This part holds a robot elbow's reducer and motor, and hangs from the upper arm. 40 are made a year.

Datum: the elbow axis and the reducer's seat; "up" is toward the shoulder.
- Reducer: body 50 mm, flange 66 mm, six M3 screws on 58 mm.
- Belt: pulleys lie 24 to 33 mm behind the seat. The taut belt sets the motor's axis 55.6 mm from the elbow's, and must be adjustable.
- Motor: 36 mm diameter, shaft 15 mm long, four M3 threads on 30 mm.
- Encoder reader: 16 mm tall, one M3 screw 34 mm up from the axis, and a 2 mm peg 4.2 mm to each side of the screw. It must end 37 mm behind the seat.
- Arm: two lugs against the seat's plane, 25.5 mm to each side, with M4 threads 100 and 114 mm up and a 4 mm pin between them.
- A cable passes between the lugs from back to front.
- Cover inside: 35.5 mm to each side, 130 mm up. Two M3 screws hold the covers; they pass through this part 83 mm up, 16 mm to each side.
- Peak torque 19 N m.

The belt needs the axes of reducer and motor parallel, so both seats are milled in one set-up from one aluminium plate.

Its thickness follows from the encoder: 37 − 16 = 21 mm. That leaves 3 mm to the pulleys. The motor sits in a 38 mm pocket with a 3 mm floor, so its 15 mm shaft ends level with the pulley. Slots give the motor's screws 0.8 mm each way to tension the belt.

Round the 50 mm bore the body is 66 mm across, which leaves 8 mm for the flange threads. Round the motor it narrows to 48 mm, still 5 mm beside the pocket. At the top it splits into two arms, 13 mm wide and 36 mm apart, and the cable runs between them.

Four M4 screws and two pins fix it to the lugs. At 19 N m each screw sees about 19/(4 × 0.0264) = 180 N. Two further holes take screws that hold the covers.

CAD program (FreeCAD, mm):

```python
"""Elbow housing. Holds the reducer and the motor of the elbow.

The origin is on the elbow axis, in the reducer's seat. Up the arm is x here, and behind the seat is -z.
"""

import math
import FreeCAD as App
import Part
from FreeCAD import Vector

DOWEL_SLIP = 4.05
LUG_Y = 25.5
LUG_SCREWS = (100, 114)
ELBOW_TIES = (83, 16)
SMALL = {"flange": 66, "pcd": 58, "screws": 6, "start": 30, "body": 50, "housing": 21}
SMALL_MOTOR = {"d": 36, "pcd": 30, "screws": (4, 45), "teeth": 40}
MOTOR_FLOOR = 3
READER_X = 34
BELT_SLIDE = 0.8
READER_PEGS = (-4.2, 4.2)
INPUT_TEETH = 60
ARM_BELT = 106
UP = Vector(0, 0, 1)
DOWN = Vector(0, 0, -1)
PITCH = {2: 0.4, 3: 0.5, 4: 0.7, 5: 0.8, 6: 1, 8: 1.25}
CLEAR = {2: 2.4, 3: 3.4, 4: 4.5, 5: 5.5, 6: 6.6, 8: 9}


def sin(angle):
    return math.sin(math.radians(angle))


def cos(angle):
    return math.cos(math.radians(angle))


def circle(d, count, start=0, x=0):
    return [(x + d / 2 * cos(start + k * 360 / count), d / 2 * sin(start + k * 360 / count)) for k in range(count)]


def rod(d, z0, z1, x=0, y=0):
    return Part.makeCylinder(d / 2, z1 - z0, Vector(x, y, z0))


def drill(part, points, z, d, depth, out=UP):
    """Drills into the face at z, whose outward normal is out."""
    for x, y in points:
        part = part.cut(Part.makeCylinder(d / 2, depth, Vector(x, y, z), out * -1))
    return part


def tap(part, points, z, d, depth, out=UP):
    """Blind threads: the core drill runs three pitches further."""
    part = drill(part, points, z, d, depth, out)
    return drill(part, points, z, d - PITCH[d], depth + 3 * PITCH[d], out)


def slots(part, points, z, depth):
    """For the M3 of a motor, which slides along x to tension its belt."""
    radius = CLEAR[3] / 2
    side, end = Vector(0, radius, 0), Vector(radius, 0, 0)
    for x, y in points:
        a, b = Vector(x - BELT_SLIDE, y, z), Vector(x + BELT_SLIDE, y, z)
        slot = Part.Wire([
            Part.LineSegment(a - side, b - side).toShape(),
            Part.Arc(b - side, b + end, b + side).toShape(),
            Part.LineSegment(b + side, a + side).toShape(),
            Part.Arc(a + side, a - end, a - side).toShape(),
        ])
        part = part.cut(Part.Face(slot).extrude(UP * depth))
    return part


def outline(points, z):
    """A face from corners (x, y, radius)."""
    corners = [Vector(x, y, z) for x, y, _ in points]
    arcs = []
    for k, corner in enumerate(corners):
        radius = points[k][2]
        a = (corners[k - 1] - corner).normalize()
        b = (corners[(k + 1) % len(corners)] - corner).normalize()
        angle = a.getAngle(b) / 2
        reach = radius / math.tan(angle)
        middle = corner + (a + b).normalize() * (radius / math.sin(angle) - radius)
        arcs.append((corner + a * reach, middle, corner + b * reach))
    edges = []
    for k, arc in enumerate(arcs):
        edges.append(Part.Arc(*arc).toShape())
        edges.append(Part.LineSegment(arc[2], arcs[(k + 1) % len(arcs)][0]).toShape())
    return Part.Face(Part.Wire(edges))


def prism(points, start, end):
    return outline(points, start).extrude(UP * (end - start))


def belt_span(teeth, big, small):
    """Distance between the axes at which a GT2 belt of so many teeth lies taut."""
    r1, r2, span = big / math.pi, small / math.pi, teeth / 2
    for _ in range(8):
        a = math.asin((r1 - r2) / span)
        span = (2 * teeth - r1 * (math.pi + 2 * a) - r2 * (math.pi - 2 * a)) / (2 * math.cos(a))
    return span


def motor_x(motor):
    return belt_span(ARM_BELT, INPUT_TEETH, motor["teeth"])


def motor_holes(motor, x=0):
    return circle(motor["pcd"], *motor["screws"], x)


def flange_holes(unit):
    return circle(unit["pcd"], unit["screws"], unit["start"])


def reader_seat(part, x, z, depth):
    """One screw holds an encoder's reader, and two pegs aim it."""
    part = tap(part, [(x, 0)], z, 3, depth, DOWN)
    return drill(part, [(x, y) for y in READER_PEGS], z, 2, 2.5, DOWN)


def drive_seats(part, unit, motor):
    """What a housing offers its reducer, motor and output encoder."""
    back = -unit["housing"]
    part = part.cut(rod(unit["body"], back, 0))
    part = part.cut(Part.makeCone(unit["body"] / 2, (unit["body"] + 1) / 2, 0.5, Vector(0, 0, -0.5)))
    part = tap(part, flange_holes(unit), 0, 3, 8)
    part = part.cut(rod(motor["d"] + 2, back + MOTOR_FLOOR, 0, motor_x(motor)))
    part = part.cut(rod(12, back, 0, motor_x(motor)))
    part = slots(part, motor_holes(motor, motor_x(motor)), back, MOTOR_FLOOR)
    return reader_seat(part, READER_X, back, 7)


LUG_DOWEL = sum(LUG_SCREWS) / 2


def elbow_dowels():
    return [(LUG_DOWEL, side * LUG_Y) for side in (1, -1)]


back, top, r = -SMALL["housing"], LUG_SCREWS[1] + 7, SMALL["flange"] / 2
half = [(-r, r, r - 0.5), (18, r, 20), (38, 24, 12), (84, 24, 8), (93, 31, 4), (top, 31, 2), (top, 18, 2), (93, 18, 8)]
housing = prism(half + [(x, -y, radius) for x, y, radius in half[::-1]], back, 0)
housing = drive_seats(housing, SMALL, SMALL_MOTOR)
housing = drill(housing, [(x, side * LUG_Y) for x in LUG_SCREWS for side in (1, -1)], 0, CLEAR[4], -back)
housing = drill(housing, elbow_dowels(), 0, DOWEL_SLIP, -back)
housing = drill(housing, [(ELBOW_TIES[0], side * ELBOW_TIES[1]) for side in (1, -1)], 0, CLEAR[3], -back)

result = housing
Part.show(result)
```
